Behind a robot's upright plate, two of these stop it from nodding when the robot brakes.

- The upright is 417 mm high, 140 mm wide and 15 mm thick. Its screws are M5, at heights of 50, 160, 270 and 380 mm above the foot.
- The foot plate reaches 60 mm behind the upright. Its M6 screws come from below, 20 and 45 mm behind the upright's back.
- Braking pushes the upright with 700 N at a height of 350 mm, forward or back; a crash into an end stop, with 1.1 kN. The rear foot screw of each piece then pulls with about 2.4 kN.
- Sensor leads cross from side to side, 10 mm behind the upright and 328 mm up, in a grommet for a 7 mm hole.
- The same piece must fit left and right.
- 600 a year.

Alone, the upright would bend about 3.7 mm under 700 N. Depth behind it cures that, and most is needed at the foot, where the moment is greatest. The gusset therefore tapers from 60 mm at the foot to 20 mm at the top. At half height it is 40 mm deep, and two of them make the section about 20 times stiffer.

I mill it from 6061-T6 plate, 18 mm thick. That leaves 6 mm of metal on each side of the M6 threads in the bottom edge. All screw threads are 12 mm deep in the edges, so nothing stands out at the sides.

The lead hole is where the gusset is still 28 mm deep, which leaves about 15 mm behind it. The piece is symmetrical about its middle plane, so one part serves both sides; the second lead hole stays empty on one of them. The outer top corner is rounded to 10 mm.

The model, in FreeCAD:

```python
"""Gusset."""

import FreeCAD as App
import Part
from FreeCAD import Vector

METRIC = {5: 0.8, 6: 1}  # thread pitches, ISO 4762
TAP_DEPTH = 12
UPRIGHT_HEIGHT = 417
CORNER_R = 10
GUSSET = 18
GUSSET_FOOT = 60
GUSSET_TOP = 20
GUSSET_FOOT_SCREWS = (20, 45)
GUSSET_SCREWS = (50, 160, 270, 380)
LEAD_WAY, LEAD_WAY_D = (10, 328), 7  # where the column's sensor leads pass the gusset
RIGHT = Vector(1, 0, 0)
FRONT = Vector(0, -1, 0)
DOWN = Vector(0, 0, -1)


def tapped_hole(d, way, point):
    """The thread and its core hole, which runs on for two pitches."""
    pitch = METRIC[d]
    return [Part.makeCylinder(d / 2, TAP_DEPTH, point, -way),
            Part.makeCylinder((d - pitch) / 2, TAP_DEPTH + 2 * pitch, point, -way)]


def gusset_outline():
    x = -GUSSET / 2
    points = [Vector(x, 0, 0), Vector(x, GUSSET_FOOT, 0),
              Vector(x, GUSSET_TOP, UPRIGHT_HEIGHT), Vector(x, 0, UPRIGHT_HEIGHT)]
    return Part.Face(Part.makePolygon(points + points[:1]))


def gusset_holes():
    holes = []
    for z in GUSSET_SCREWS:
        holes += tapped_hole(5, FRONT, Vector(0, 0, z))
    for y in GUSSET_FOOT_SCREWS:
        holes += tapped_hole(6, DOWN, Vector(0, y, 0))
    holes.append(Part.makeCylinder(LEAD_WAY_D / 2, GUSSET, Vector(GUSSET / 2, *LEAD_WAY), -RIGHT))
    return holes


gusset = gusset_outline().extrude(RIGHT * GUSSET)
corner = Vector(0, GUSSET_TOP, UPRIGHT_HEIGHT)
gusset = gusset.makeFillet(CORNER_R, [e for e in gusset.Edges if e.CenterOfMass.distanceToPoint(corner) < 0.01])
gusset = gusset.cut(gusset_holes())

result = gusset
Part.show(result)
```
